- Four of these stand on the inside wall of a cryopump's cold shield. They carry the louvre set and take its heat into the wall.
- Wall: round, 93 mm inside radius, 1 mm thick. It has two 2.6 mm holes for each bracket, one above the other, 8 and 15.5 mm below the bracket's top face.
- Louvre foot: flat, lands on the top face through a 7 mm indium washer. Its M3 screw comes from above, 85.7 mm from the shield's axis.
- The screw's clinch nut is pressed in from below. It wants a 4.2 mm hole, and its head is 6.3 mm across.
- An array 134 mm across is lowered past the brackets, so leave it at least 8 mm on each side.
- Heat: 5.9 W from the louvres, so 1.5 W each, at about 80 K.
- Vacuum; cooled and warmed every few weeks.
- 1,600 a year.

Each bracket is a thermal link first and a support second, so it is OFHC copper: a strip 10 mm wide and 2 mm thick, laser-cut, bent once and nickel-plated. From screw to wall the heat travels about 15 mm, with a drop of 1.5 × 0.015 / (500 × 0.00002) = 2.2 K. Half the thickness would double that.

The strip's back stays flat although the wall is round. At 10 mm width the gap behind its middle is only 0.13 mm, which solder fills while the rivets hold it.

The upright leg is 20 mm long and takes both rivets. The top leg is 14 mm long and leaves the array 12 mm on each side.

The bend has a 2 mm inside radius and ends 4 mm from the back. The nut's hole sits 7.2 mm from the back, so the nut's head just clears the bend and lies on flat metal. The rivet holes are clear of it too, so bending does not pull them oval. The nut's hole would suffer: its edge is only 1.1 mm from the bend, about half the strip's thickness, and a clinch nut holds badly in an oval hole. So leave this hole out of the laser cutting, and drill and ream it to 4.2 mm after bending, measured from the back, before the strip is plated.

The part in build123d (millimetres):

```python
"""Shield bracket, drawn upside down: its top face lies on z = 0, and its back, which goes against the wall, on x = 0."""

from math import sqrt
from build123d import *

UP = (Align.CENTER, Align.CENTER, Align.MIN)
SHIELD_R = 93
SPOKE_T = 2
FOOT_SCREW = (85.2, 9)
BRACKET_W, BRACKET_L, BRACKET_H, CLINCH_HOLE = 10, 14, 20, 4.2
RIVET_HOLE = 2.6
RIVET_ZS = (8, 15.5)
BRACKET_R = sqrt(SHIELD_R**2 - BRACKET_W**2 / 4)
FOOT_R = sqrt(FOOT_SCREW[0]**2 + FOOT_SCREW[1]**2)


def outline(corners):
    """A face through corners (u, v) or (u, v, radius)."""
    with BuildSketch() as sketch:
        Polygon(*[c[:2] for c in corners], align=None)
        for u, v, *r in corners:
            if r:
                fillet(sketch.vertices().sort_by_distance((u, v, 0))[0], r[0])
    return sketch.sketch


def drill(spots, d, start, end, plane=Plane.XY):
    """Holes at the spots of a plane, between two heights over it."""
    with Locations(*[plane.location * Pos(u, v, min(start, end)) for u, v in spots]):
        Cylinder(d / 2, abs(end - start), align=UP, mode=Mode.SUBTRACT)


def angle(length, height):
    """The section of a bent strip, its outer corner on the origin."""
    return outline([(0, 0, 2 * SPOKE_T), (length, 0), (length, SPOKE_T), (SPOKE_T, SPOKE_T, SPOKE_T), (SPOKE_T, height), (0, height)])


with BuildPart() as part:
    with BuildSketch(Plane.XZ):
        add(angle(BRACKET_L, BRACKET_H))
    extrude(amount=BRACKET_W / 2, both=True)
    drill([(BRACKET_R - FOOT_R, 0)], CLINCH_HOLE, 0, SPOKE_T)
    drill([(0, z) for z in RIVET_ZS], RIVET_HOLE, 0, SPOKE_T, Plane.YZ)

result = part.part
```
